Between the two bearings of a picker's tool spindle, something has to keep the inner rings 14.5 mm apart and let vacuum through to the shaft. The shaft is 15 mm, with a 3 mm cross hole near the middle of that gap, and may end up at any angle to this piece. The rings' shoulders may be touched up to 17.8 mm diameter. A central screw clamps the stack with about 5 kN. Two O-rings of 1.5 mm cord, 9 mm apart about the middle, are pushed over the outside and rub on it at up to 300 rpm. The air may be damp, and 150 are made each year.

The two end faces set the bearing distance, so this is a plain turned sleeve, 14.5 mm long, with a 15.04 mm bore that slides on the shaft.

The outside is 17.8 mm, the most that the inner rings allow, and serves as the running surface for the O-rings. Stainless 303 turns to a smooth finish and doesn't rust under them. Each end tapers 0.3 mm over 0.6 mm so that the O-rings slide on without being cut.

Two 3 mm cross holes let the air in. Inside, a relief 16 mm across and 8 mm long leads it round the shaft, so the holes needn't line up. That leaves a 0.9 mm wall and, with the holes taken off, about 42 mm² of section: 5,000 / 42 = 119 MPa under the clamp. The relief stays short so that full-thickness ends guide the sleeve on the shaft.

Whichever end goes in first, one O-ring has to slide across the cross holes. The end tapers don't help it there, and sharp edges would cut it, so the holes' outer edges are rounded to 0.3 mm and polished.

The part in CadQuery (millimetres):

```python
"""Spindle spacer. Lies between the inner rings; its relief lets the air round the spindle."""

import cadquery as cq

SLIP = 0.04  # added to the bore's diameter, to slide on the shaft
BAR_T = 16
BOSS_BOTTOM = -24.5
BEARING_BORE = 15
BEARING_W = 7
INNER_LAND = 17.8
FLOOR_T = 2
WAVE_FITTED = 2
BEARING_FLOOR, BEARING_TOP = BOSS_BOTTOM + FLOOR_T, BAR_T / 2 - WAVE_FITTED
BEARING_Z = (BEARING_FLOOR, BEARING_TOP - BEARING_W)
SPACER_L, SPACER_RELIEF, AIR_HOLE = BEARING_Z[1] - BEARING_FLOOR - BEARING_W, (16, 8), 3
RIM_ROUND = 0.3  # on the air holes' outer edges, then polished: an O-ring slides across them


def spacer_section():
    r, inside, end = INNER_LAND / 2, (BEARING_BORE + SLIP) / 2, SPACER_L / 2
    return [(r - 0.3, -end), (r, 0.6 - end), (r, end - 0.6), (r - 0.3, end)], [(inside + 0.2, end), (inside, end - 0.2)]


outside, mouth = spacer_section()
relief = cq.Workplane("XY").circle(SPACER_RELIEF[0] / 2).extrude(SPACER_RELIEF[1] / 2, both=True)
air_holes = cq.Workplane("XZ").circle(AIR_HOLE / 2).extrude(INNER_LAND, both=True)  # clear of the seam where the revolve closes

spacer = (
    cq.Workplane("XZ")
    .polyline(outside + mouth + [(r, -z) for r, z in mouth[::-1]])
    .close()
    .revolve(360, (0, 0), (0, 1))
    .cut(relief)
    .cut(air_holes)
    .edges()
    .filter(lambda e: abs(e.Center().y) > INNER_LAND / 2 - RIM_ROUND)
    .fillet(RIM_ROUND)
)

result = spacer
```
